A pair of small bevel gears turns at the back of each prosthetic finger's knuckle. This part covers them and moves with the finger. Measure from the crosswise edge where the finger's end face meets the top of its gear bracket.

- Finger end face: 15.5 mm wide, 11 high above the edge, with 6 mm top corners; the cover continues this outline.
- Bracket top: 15.5 wide, running 9.1 back. On it, against the finger, stands a wall 1.5 thick, 13 wide and 9.95 high, with 4.95 mm corners.
- Gears: they reach 9.3 mm from the edge at most.
- A fixed hood passes over it as the finger bends 90 degrees. Its inside is 19.8 mm in radius about the knuckle axis, which lies 3.5 forward of the edge and 7.7 below. Its cheeks are at least 16 mm apart.
- Skin, sweat and daylight; no working load.
- 1,200 a year.

Because the hood sweeps over it, the cap is a quarter-round of 11 mm radius about the datum edge. Its farthest point is then 8.5 + 11 = 19.5 mm from the knuckle axis, and clears the hood by about 0.3 mm at every angle.

At 1,200 a year a small injection mould pays. ASA stands daylight and sweat. The wall is 1 mm at the sides and 0.85 mm on the round, which leaves an inside radius of 10.15 mm and about 0.85 mm round the gears.

The two open faces stand at a right angle. The mould opens along the line that halves it, so one core forms the whole inside without slides. The sides lean in by 1.2 degrees for release.

The cap is glued round the bracket's wall, so no screws are needed. The hollow leaves 0.15 to 0.25 mm for adhesive at the sides. With an even 1 mm all over, the cap would not seat: the bracket wall's rear top edge is √(9.95² + 1.5²) = 10.06 mm from the datum edge, and would run 0.06 mm into a 10 mm radius. So the inside radius is 10.15 mm, with its 5 mm corners moved out with it. That clears the edge by 0.09 mm.

Behind the bracket a 1.05 mm slit stays open: the cap keeps fingers and cloth off the gears, but does not seal them.

The model, in build123d:

```python
"""Gear cap."""

import math
from build123d import *

SEGMENT_W = 15.5
SEGMENT_TOP = 18.7
CROWN_R = 6
BRACKET_TOP = 7.7
CAP_R, CAP_WALL, DRAFT = SEGMENT_TOP - BRACKET_TOP, 1, 1.2
CAP_ROOM = 0.15  # added to the hollow's radius, to clear the rear top edge of the bracket's wall
CUT = Mode.SUBTRACT


def tan(angle):
    return math.tan(math.radians(angle))


def blended(corners):
    """For each corner (u, v[, radius]): where its arc starts, its middle, its end, and its radius, positive in a left turn."""
    points, arcs = [Vector(c[0], c[1]) for c in corners], []
    for k, corner in enumerate(corners):
        here = points[k]
        if len(corner) == 2:
            arcs.append((here, here, here, 0))
            continue
        back, on = (points[k - 1] - here).normalized(), (points[(k + 1) % len(points)] - here).normalized()
        half, radius = math.acos(back.dot(on)) / 2, corner[2]
        middle = here + (back + on).normalized() * (radius / math.sin(half) - radius)
        arcs.append((here + back * (radius / math.tan(half)), middle, here + on * (radius / math.tan(half)), math.copysign(radius, on.cross(back).Z)))
    return arcs


def outline(corners, plane=Plane.XY):
    """A sketch through corners with their radii."""
    arcs = blended(corners)
    with BuildSketch() as sketch:
        with BuildLine():
            for before, (start, middle, end, radius) in zip(arcs[-1:] + arcs, arcs):
                if (start - before[2]).length > 1e-6:
                    Line(before[2], start)
                if radius:
                    ThreePointArc(start, middle, end)
        make_face()
    return plane * sketch.face()


def cap_section(inset, foot=0, room=0):
    """The gear cap across the finger, measured up from the bracket's top."""
    half, high = SEGMENT_W / 2 - inset, CAP_R - inset + room
    crown = half - high * tan(DRAFT)
    return [(-half, foot), (half, foot), (crown, foot + high, CROWN_R - inset), (-crown, foot + high, CROWN_R - inset)]


def cap_body(inset, room=0):
    """A quarter turn about Y, with Z halving it."""
    with BuildPart() as body:
        revolve(Rot(Y=-45) * outline(cap_section(inset, room=room), Plane.YZ), Axis.Y, 90)
    return body.part


with BuildPart() as cap:
    add(cap_body(0))
    add(cap_body(CAP_WALL, CAP_ROOM), mode=CUT)

result = cap.part
```
